A guide wheel runs along pallets on the end of a cranked arm; this is the arm's sloping middle piece. At the top it joins a level tube, 60 mm wide and 30 high outside. At the bottom it stands on a level steel plate whose top face is 91 mm below that tube's axis. From the point where the axes meet, it descends at 60° to the level, away from the wheel. The plate offers a pad 64 mm wide and 39 long, with a drain hole in the middle.

If the wheel catches, the drive pushes with up to 1,050 N, level and from any side, at a point 194 mm from the upper joint toward the wheel and 179 mm below it. One a machine, 300 a year, indoors, painted.

The crosswise push decides this piece, because it twists it. The wheel's load point lies 258 mm from the strut's axis, so the torque is 1,050 x 0.258 = 270 N m. A flat bar or open channel would wind up; a closed tube won't.

I take 60 x 30 x 2 mm tube in S355, with the 60 mm side level, so its outline matches the upper tube all round. The twist gives 270,000 / (2 x 58 x 28 x 2) = 42 MPa of shear.

The rest is two saw cuts. The arm bends by 60°, so the upper end is mitred at half of that, 30° off square. The lower end, to stand level, is also cut 30° off square, the opposite way. The piece is a trapezoid, 105 mm along its axis, 122 mm on the long face and 88 mm on the short one. Both ends are welded all round, and the open lower end lets coating liquids run out through the plate's hole.

CAD program (build123d, mm):

```python
"""Feeler strut: z runs down the slope, from the point where the two tubes' axes meet to the plate's top face."""

import math
from build123d import *

def sin(degrees):
    return math.sin(math.radians(degrees))


def cos(degrees):
    return math.cos(math.radians(degrees))


YOKE_Z = 114
YOKE_T = 12
YOKE_TOP = YOKE_Z + YOKE_T
TUBE_CORNER = 3
ARM_TUBE, ARM_WALL, ARM_KNEE, ARM_SLOPE = (30, 60), 2, (194, 229), 60
BLADE_T = 12
ARM_DROP = ARM_KNEE[1] - YOKE_TOP - BLADE_T


def box_section(width, high, wall):
    with BuildSketch() as section:
        RectangleRounded(width, high, TUBE_CORNER)
        RectangleRounded(width - 2 * wall, high - 2 * wall, TUBE_CORNER - wall, mode=Mode.SUBTRACT)
    return section.sketch.face()


def mitred_tube(length, start, end):
    """A length of the arm's tube along z, its ends cut at these angles."""
    extrude(Plane.XY.offset(-ARM_TUBE[0]) * box_section(*ARM_TUBE, ARM_WALL), length + 2 * ARM_TUBE[0])
    split(bisect_by=Plane((0, 0, 0), z_dir=(-sin(start), 0, cos(start))), keep=Keep.TOP)
    split(bisect_by=Plane((0, 0, length), z_dir=(-sin(end), 0, cos(end))), keep=Keep.BOTTOM)


with BuildPart() as strut:
    mitred_tube(ARM_DROP / sin(ARM_SLOPE), -ARM_SLOPE / 2, 90 - ARM_SLOPE)

result = strut.part
```
